- Back disc of a pump impeller: it carries the vanes and takes the drive from the shaft. Heights count from its underside.
- Six vanes of 1 mm stainless sheet are attached to the underside for good and reach 34.7 mm from the axis.
- Shaft: 12 mm across, with four splines 6 mm wide at 90°. The disc slides on endways.
- Sleeves of 15.9 mm outside and 12.2 mm bore clamp it from both sides. On one of the two discs, a ceramic ring of 17 mm outside and 12.04 mm bore takes the upper sleeve's place.
- Drive: 0.9 N m, up to 3,450 rpm.
- Fixed parts above: a bearing's rim, 28 mm across, at 3 mm, and a plate at 4 mm.
- The chamber round it is 82 mm inside, and 2 mm chips must pass the disc's edge.
- 20,000 a year, for water-based coolant at 0 to 80 °C.

The disc is flat, and its only precise feature is the bore, so a compound die cuts outline and bore in one stroke. That keeps them concentric, which a part at 3,450 rpm needs. 304 welds to the vanes and resists the coolant.

A diameter of 70 mm backs the vanes out to their tips and leaves a ring 6 mm wide to the chamber, three times the largest chip.

The bore is a cross that fits the shaft's splines, with arms 6.1 mm wide and 12.2 mm across, so the disc slides on by hand. Drive does not depend on the clamping: 900 N mm / (4 x 4.25 mm) = 53 N on each of four flanks, or about 22 MPa on 2.4 mm². Corner radii of 0.4 mm spare the punch.

The thickness is 1.5 mm, which leaves another 1.5 mm to the fixed bearing rim above. The metal round the bore is whole from 12.2 mm outward, so the sleeves clamp on their full faces.

The model, in CadQuery:

```python
"""Impeller plate."""

import cadquery as cq

IMPELLER_D = 70
BACK_T = 1.5
SLEEVE_BORE = 12.2
SHAFT_D = 12
SPLINE_W = 6
SPLINE_PLAY = 0.1

# four splines
bore_round = (
    cq.Workplane("XY")
    .circle(SLEEVE_BORE / 2)
    .extrude(BACK_T)
    .rotate((0, 0, 0), (0, 0, 1), 45)  # keeps the seam off the splines
)
bore = (
    cq.Workplane("XY")
    .rect(2 * SHAFT_D, SPLINE_W + SPLINE_PLAY)
    .extrude(BACK_T)
    .union(
        cq.Workplane("XY")
        .rect(SPLINE_W + SPLINE_PLAY, 2 * SHAFT_D)
        .extrude(BACK_T)
    )
    .intersect(bore_round)
    .edges("|Z")
    .fillet(0.4)
)

plate = cq.Workplane("XY").circle(IMPELLER_D / 2).extrude(BACK_T).cut(bore)

result = plate
```
